Inside a food conveyor, a wire belt turns back round a roller on a sliding carriage. Fingers between the belt's two runs could be drawn in at the roller, so this part must close the space in front of it. Sizes are from the roller's axis.

- Roller: discs of 76 mm diameter. The belt runs forward from their top and bottom; the upper run falls by about 1 in 22.
- Narrowest gaps to discs and belt: under 5 mm, without touching.
- Two carriage plates carry the part. Their inner faces are 710 mm apart; they reach 40.5 mm ahead of the axis and 43 mm above it.
- With the carriage fully out, a fixed screw head stands at each end: 13 mm in diameter, 47 mm ahead, 23 mm below, reaching 1 mm inside the plates' inner faces.
- Hosed daily at up to 80 °C.
- Build rate: 30 a year.

The shield has to follow a round roller closely and still be simple to make. One fold is enough. A strip of 3 mm stainless 304 stands upright 42 mm ahead of the axis, and its upper 20 mm leans back 40° over the discs. Both flats are then 42 - 38 = 4 mm from the discs at their nearest, which meets the 5 mm limit. The lower edge ends 34 mm below the axis, about 4 mm above the lower run.

The upright part stands 1.5 mm ahead of the carriage plates' front edges. The leaning lip reaches back between the plates, and its ends are welded to them.

At each lower corner a notch 3 mm deep and 21 mm high lets the fixed screw head in. The head reaches in 1 mm, so 2 mm stays free.

The fold also stiffens the 710 mm span. Laser and brake suit 30 a year, and the open shape rinses clean.

The model, in FreeCAD:

```python
"""Roller shield. Welded between the carriage plates; it closes the belt's loop before the storage roller, whose axis is the origin"""

import math
import FreeCAD as App
import Part
from FreeCAD import Vector

SIDES = (-1, 1)
PLATE = 5
MEDIUM_SHEET = 3
MEDIUM_BEND = 4  # inside radius of folds in the medium sheet
RETURN_DISC_D = 76
SLIDE_Y = 370
SLIDE_T = 10
SLIDE_IN = SLIDE_Y - SLIDE_T
RETURN_Y = SLIDE_IN - PLATE  # the carriage plates' inner faces are so far from the middle
SHIELD_GAP, SHIELD_DROP, SHIELD_LEAN, SHIELD_LIP, SHIELD_NOTCH = 4, 34, 40, 20, (3, 21)  # it leaves under 5 to the discs and both runs

reach = RETURN_DISC_D / 2 + SHIELD_GAP
angle = math.radians(SHIELD_LEAN)
lean, way = math.tan(angle / 2), Vector(math.sin(angle), 0, math.cos(angle))


def skin(out):
    knee = Vector(-(reach + out), -RETURN_Y, lean * (reach + out))
    foot = Vector(knee.x, knee.y, -SHIELD_DROP)
    tip = knee + way * (SHIELD_LIP + out * lean)
    radius = MEDIUM_BEND + out
    centre = knee + Vector(radius, 0, -radius * lean)
    start = knee - Vector(0, 0, radius * lean)
    middle = centre + Vector(-math.cos(angle / 2), 0, math.sin(angle / 2)) * radius
    end = knee + way * (radius * lean)
    edges = [
        Part.LineSegment(foot, start).toShape(),
        Part.Arc(start, middle, end).toShape(),
        Part.LineSegment(end, tip).toShape(),
    ]
    return foot, tip, edges


under_foot, under_tip, under = skin(0)
over_foot, over_tip, over = skin(MEDIUM_SHEET)
profile = Part.Wire(
    under
    + [Part.LineSegment(under_tip, over_tip).toShape()]
    + over[::-1]
    + [Part.LineSegment(over_foot, under_foot).toShape()]
)
part = Part.Face(profile).extrude(Vector(0, 2 * RETURN_Y, 0))

for side in SIDES:  # room for the stop screws
    corner = Vector(-1.5 * reach, side * RETURN_Y - SHIELD_NOTCH[0], -SHIELD_DROP - SHIELD_NOTCH[1])
    part = part.cut(Part.makeBox(reach, 2 * SHIELD_NOTCH[0], 2 * SHIELD_NOTCH[1], corner))

result = part
Part.show(result)
```
